Job: the biggest visible wheel in a decorative gear display inside a wall clock. It also passes the drive along. Five go in each clock, so 150,000 a year.

Heights are from the top of a 7 mm steel washer on which the gear stands.

- Axle: the 3 mm steel shoulder of a screw, 9 mm long, under a 6.5 mm head.
- Teeth: 48, module 1.6, 20° pressure angle, working from 0 to 4.5 mm. They mesh with gears of 20, 23 and 34 teeth at centre distances of 54.6, 57.0 and 65.8 mm.
- Above: another gear starts at 7.0 mm and comes within 28.2 mm of this axis.

The axle is horizontal. Speed is about 1 rpm, and tooth load is below 0.1 N. It runs without grease in a dry room and has to look like old bronze. Drag matters more than strength, as the motor is tiny.

With less than 0.1 N on a tooth, strength does not decide the material. ABS moulds cheaply at 150,000 a year and takes bronze paint well; the bore is masked.

The danger is wobble. The 3.2 mm bore has 0.2 mm of play, and the hub is 8.5 mm long, so the rim can rock 0.2/8.5 x 40 = 0.9 mm. A hub only as long as the 4.5 mm teeth would allow 1.8 mm. The gear above starts 2.5 mm over the rim. On the 9 mm shoulder, 0.5 mm of end float remains.

Teeth are thinned by 0.1 mm and drafted by 0.6°. A 2 mm web, sunk from both sides, joins a rim 2.2 mm thick below the tooth roots to a 13 mm boss. Six bevelled 15 mm holes lighten the web and give the wheel its look, along with two small pits. At the back only a 7 mm hub touches the washer, which keeps drag low.

CAD program (CadQuery, mm):

```python
"""Large gear."""

from math import acos, cos, degrees, radians, sin, tan
import cadquery as cq

THIN = 2
FINE_DRAFT = 0.6  # on the teeth
MODULE = 1.6
PRESSURE_ANGLE = 20
THINNING = 0.1
LARGE = (48, 21.5, 15, 13)
HOLES, HOLE_BEVEL, GEAR_W, RIM_W, WEB_Z, BOSS_H = 6, 0.4, 4.5, 2.2, 1.5, 5
PIT_R, PIT_D, PIT_DEPTH = 15, 1.6, 0.5  # two pits in a large gear's web
HUB_D = 7
HUB_H = 8.5
AXLE_D = 3
AXLE_PLAY = 0.2


def polar(r, angle):
    return (r * cos(radians(angle)), r * sin(radians(angle)))


def level(z):
    return cq.Workplane("XY", origin=(0, 0, z))


def gear_outline(teeth):
    """Full-depth teeth, one on the x axis; each flank is the arc through three points of its involute."""
    pitch_r = MODULE * teeth / 2
    base_r = pitch_r * cos(radians(PRESSURE_ANGLE))

    def involute(r):
        angle = acos(min(1, base_r / r))
        return degrees(tan(angle) - angle)

    half = 90 / teeth - degrees(THINNING / 2 / pitch_r) + involute(pitch_r)
    flank = [(r, half - involute(r)) for r in (pitch_r - 1.25 * MODULE, pitch_r, pitch_r + MODULE)]
    (root_r, root_half), (_, pitch_half), (tip_r, tip_half) = flank
    outline = cq.Workplane("XY").moveTo(*polar(root_r, -root_half))
    for i in range(teeth):
        at, following = 360 * i / teeth, 360 * (i + 1) / teeth
        outline = (
            outline.threePointArc(polar(pitch_r, at - pitch_half), polar(tip_r, at - tip_half))
            .threePointArc(polar(tip_r, at), polar(tip_r, at + tip_half))
            .threePointArc(polar(pitch_r, at + pitch_half), polar(root_r, at + root_half))
            .threePointArc(polar(root_r, (at + following) / 2), polar(root_r, following - root_half))
        )
    wire = outline.close().val()
    roots = [v for v in wire.Vertices() if v.Center().Length < pitch_r]
    return wire.fillet2D(0.3 * MODULE, roots)


def gear_blank(wheel, rim_r, back_d, boss_h):
    """Toothed rim, a web sunk from both sides, and the boss."""
    teeth, _, _, boss_d = wheel
    back = (
        cq.Sketch()
        .polygon([
            (back_d / 2, 0),
            (rim_r, 0),
            (rim_r - 0.2, WEB_Z),
            (back_d / 2 + 0.2, WEB_Z),
            (back_d / 2, 0),
        ])
        .vertices(">Y")
        .fillet(0.5)
    )
    front = (
        cq.Sketch()
        .polygon([
            (0, WEB_Z + THIN),
            (rim_r - 0.2, WEB_Z + THIN),
            (rim_r, GEAR_W),
            (0, GEAR_W),
            (0, WEB_Z + THIN),
        ])
        .vertices(">>X[1]")
        .fillet(0.5)
    )
    boss = cq.Solid.makeCone(
        boss_d / 2, boss_d / 2 - 0.2, boss_h - WEB_Z - THIN, cq.Vector(0, 0, WEB_Z + THIN)
    )
    return (
        cq.Workplane(obj=gear_outline(teeth))
        .toPending()
        .extrude(GEAR_W, taper=FINE_DRAFT)
        .cut(cq.Workplane("XZ").placeSketch(back).revolve(360, (0, 0, 0), (0, 1, 0)))
        .cut(cq.Workplane("XZ").placeSketch(front).revolve(360, (0, 0, 0), (0, 1, 0)))
        .union(boss)
        .edges(">Z")
        .fillet(0.6)
    )


def make_gear(wheel, back_d=HUB_D):
    teeth, circle_r, hole_d, _ = wheel
    hub = cq.Solid.makeCone(HUB_D / 2 + 0.05, HUB_D / 2, HUB_H - BOSS_H, cq.Vector(0, 0, BOSS_H))
    return (
        gear_blank(wheel, MODULE * (teeth / 2 - 1.25) - RIM_W, back_d, BOSS_H)
        .union(hub)
        .cut(level(0).circle((AXLE_D + AXLE_PLAY) / 2).extrude(HUB_H))
        .copyWorkplane(level(WEB_Z + THIN))
        .polarArray(circle_r, 0, 360, HOLES)
        .cskHole(hole_d, hole_d + 2 * HOLE_BEVEL, 90, THIN)
    )


result = (
    make_gear(LARGE)
    .copyWorkplane(level(WEB_Z + THIN))
    .polarArray(PIT_R, 180 / HOLES, 360, 2)
    .hole(PIT_D, PIT_DEPTH)
)
```
